A wheelchair's hub motor has a fixed-carrier gear stage, and this is the gear between its sun and its ring. Heights are from the carrier's face.

- Sun: 13 teeth, module 1, 20°, profile shift +0.3, at up to 1000 rpm.
- Ring: 131 internal teeth, shifted 0.3 mm inward, 10 mm wide, from 1 to 11 mm.
- Three of these gears share the stage, with centres on a 72 mm circle.
- Each turns on a 608 bearing (8 × 22 × 7) that stands from 2.5 to 9.5 mm on a pin with an 11 mm shoulder. A lid closes the space at 11.5 mm.
- Peak load is 142 N at each mesh, in grease.
- 240 a year. Low weight is welcome.

Sun and ring fix the count: (131 − 13)/2 = 59 teeth. The sun's +0.3 shift is balanced by −0.3 here, which keeps the centre distance at 36 mm. The tip diameter becomes 60.4 mm, and neighbouring planets, 62.35 mm apart, clear each other by almost 2 mm.

The gear is turned and hobbed from 42CrMo4, then hardened to 48 HRC, because its teeth meet both the sun and the ring. Hardening moves the bore, so the bearing's seat is ground afterwards to 21.99 mm for a light press.

The seat opens toward the lid and ends on a 1.5 mm lip with a 19 mm hole, which stops the bearing and clears the pin's shoulder. Six 11 mm holes on a 39 mm circle take out 45 g. They leave about 3 mm of metal both under the teeth and round the bearing.

The part in build123d (millimetres):

```python
"""Planet. The carrier's face is at z = 17, and the lid lies above."""

import math
from build123d import *

SNUG = 0.005
Z = Vector(0, 0, 1)


def sin(a):
    return math.sin(math.radians(a))


def cos(a):
    return math.cos(math.radians(a))


def point(origin, angle, u, v=0):
    """The point that lies u from the origin in the angle's direction, and v to the left of that line."""
    return origin[0] + u * cos(angle) - v * sin(angle), origin[1] + u * sin(angle) + v * cos(angle)


def heading(a, b):
    return math.degrees(math.atan2(b[1] - a[1], b[0] - a[0]))


def ring_of(count, diameter, first=0):
    return [point((0, 0), first + k * 360 / count, diameter / 2) for k in range(count)]


MODULE = 1
PLANET_Z = 59
SHIFT = 0.3
BACKLASH = 0.08
GEAR_LOW = 18
GEAR_W = 10
PLANET_HOLES = (6, 39, 11)
PLANET_TIP = MODULE * (PLANET_Z / 2 + 1 - SHIFT)
PLANET = [(9.5, GEAR_LOW), (PLANET_TIP, GEAR_LOW), (PLANET_TIP, GEAR_LOW + GEAR_W), (11 - SNUG, GEAR_LOW + GEAR_W, 0.4), (11 - SNUG, 19.5), (9.5, 19.5)]


def broken(profile):
    """A turned profile's corners (radius, z), with the chamfers that a third number asks for."""
    out = []
    for k, (r, z, *c) in enumerate(profile):
        for other in (profile[k - 1], profile[(k + 1) % len(profile)]) if c else ():
            out.append(point((r, z), heading((r, z), other), c[0]))
        if not c:
            out.append((r, z))
    return out


def half_section(profile):
    return Face(Wire.make_polygon([(r, 0, z) for r, z in broken(profile)]))


def gear_outline(teeth, shift, root, tip, thinner):
    """Involute teeth of 20 degrees, one on +x; each flank is a spline, or an arc from 30 teeth up, radial under the base circle."""
    pitch = MODULE * teeth / 2
    base = pitch * cos(20)
    involute = lambda r: math.degrees(math.sqrt(max(r * r / base / base - 1, 0)) - math.acos(min(base / r, 1)))
    half = lambda r: math.degrees((MODULE * (math.pi / 2 + 2 * shift * sin(20) / cos(20)) - thinner) / 2 / pitch) + involute(pitch) - involute(r)
    low = max(base, root)
    radii, edges = [low + (tip - low) * k / 4 for k in range(5)], []
    for k in range(teeth):
        a = k * 360 / teeth
        up, down = ([point((0, 0), a + hand * half(r), r) for r in radii[::-hand]] for hand in (-1, 1))
        foot, toe, beyond = (point((0, 0), b, root) for b in (a - half(low), a + half(low), a + 360 / teeth - half(low)))
        flank = (lambda p: Edge.make_spline([Vector(q) for q in p])) if teeth < 30 else (lambda p: Edge.make_three_point_arc(p[0], p[2], p[4]))
        edges += [flank(up), Edge.make_line(up[-1], down[0]), flank(down), Edge.make_line(toe, beyond)]
        if low > root:
            edges += [Edge.make_line(foot, up[0]), Edge.make_line(down[-1], toe)]
    return Face(Wire(edges))


with BuildPart() as planet:
    extrude(gear_outline(PLANET_Z, -SHIFT, PLANET_TIP - 2.25 * MODULE, PLANET_TIP, BACKLASH).moved(Pos(0, 0, GEAR_LOW)), GEAR_W, dir=Z)
    revolve(half_section([(0, GEAR_LOW), PLANET[0], *PLANET[:-4:-1], (12, GEAR_LOW + GEAR_W), (12, 30), (0, 30)]), Axis.Z, mode=Mode.SUBTRACT)
    with Locations(*ring_of(*PLANET_HOLES[:2])):
        Cylinder(PLANET_HOLES[2] / 2, 80, mode=Mode.SUBTRACT)

result = planet.part
```
